A robot stage carries a wafer cassette on two flat faces, and this part provides one of them. Depths are from the stage plane, x from the cassette's centre plane, y from the axis of a crossbar that joins the two parts. The stage bears at about x 60. The crossbar is 6 mm in diameter, with its axis at depth 3.8 and its shoulder at x 58.5; beyond that it has a 4.1 mm end, 4.75 mm long. Two posts support the part at x 89.5, y ±19, with shoulders at depth 7.6 and 3.5 mm ends 2.5 mm long. The bearing face must end up true to the first wafer slot within 0.25 mm after assembly. It carries 12 N, or 50 N when the crossbar is pulled. Ovens reach 400 °C; washing follows. 600 a year.

The stage needs a flat face that can still be trued once everything is joined, and the crossbar's shoulder needs a flat seat that starts 0.8 mm above the posts' shoulders. A folded rib would be rounded there, so I mill the part from 316L flat bar.

It is a 2.5 mm plate, 36 x 50.8 mm, with a rib 3.2 mm wide along its inner edge. The rib stands 8.1 mm high, from the posts' shoulders to 0.5 mm past the stage plane, and leaves a solid top to skim after welding. A 7.6 mm rib has no stock for that: it already ends at the stage plane, so each cut lowers the face, and a joined frame that leaves any of it more than 0.25 mm low can't be brought true. With the extra 0.5 mm, the face can end up that much lower and still be trued. After welding it is skimmed back until it stands 25.4 mm from the first wafer slot. The crossbar's seat lies 3.8 mm above the posts' shoulders, half the rib's finished height of 7.6 mm.

A 26.5 x 25.4 mm window lightens the plate; its 3.5 mm corners suit the cutter. The crossbar's 4.2 mm seat runs through the rib and opens into this window, so it is not a blind hole and its end can be welded. Two 3.6 mm holes take the posts. The part is symmetrical about the crossbar, so the same piece, turned round, serves the other side.

The part in build123d (millimetres):

```python
"""H-bar plate.

The origin is at x 76.5, y 0, level with the posts' shoulders (depth 7.6), 3.8 mm below the crossbar's axis;
z rises toward the stage plane, at z = 7.6.
"""

from build123d import *

SHEET = 2.5
CORNER_R = 2.5
ROD_HOLE = 4.2
POST_X = 89.5
POST_Y = 19
POST_HOLE = 3.6
BAR = 12.7
WINDOW = 25.4
FRAME = WINDOW + 2 * BAR
RIB_X, RIB_WIDTH, RIB_HEIGHT, RIB_R = 58.5, 3.2, 7.6, 1  # finished height
RIB_STOCK = 0.5  # skimmed off after welding
HBAR_WIDTH = 36
HBAR_WINDOW = 26.5
HBAR_WINDOW_R = 3.5
HBAR_X = RIB_X + HBAR_WIDTH / 2
HBAR_POSTS = [(POST_X - HBAR_X, y) for y in (-POST_Y, POST_Y)]

with BuildPart() as plate:
    with BuildSketch(Plane.XZ) as section:
        with Locations((-HBAR_WIDTH / 2, 0)):
            Rectangle(HBAR_WIDTH, SHEET, align=Align.MIN)
            Rectangle(RIB_WIDTH, RIB_HEIGHT + RIB_STOCK, align=Align.MIN)
        fillet(section.vertices().sort_by_distance((RIB_WIDTH - HBAR_WIDTH / 2, SHEET))[0], RIB_R)
    extrude(amount=FRAME / 2, both=True)
    fillet(plate.edges().filter_by(Axis.Z).group_by(Axis.X)[-1], CORNER_R)
    with BuildSketch():
        RectangleRounded(HBAR_WINDOW, WINDOW, HBAR_WINDOW_R)
    extrude(amount=SHEET, mode=Mode.SUBTRACT)
    with Locations(*HBAR_POSTS):
        Hole(POST_HOLE / 2)
    with BuildSketch(Plane.YZ), Locations((0, RIB_HEIGHT / 2)):  # the rod's seat
        Circle(ROD_HOLE / 2)
    extrude(amount=-HBAR_WIDTH / 2, mode=Mode.SUBTRACT)

result = plate.part
```
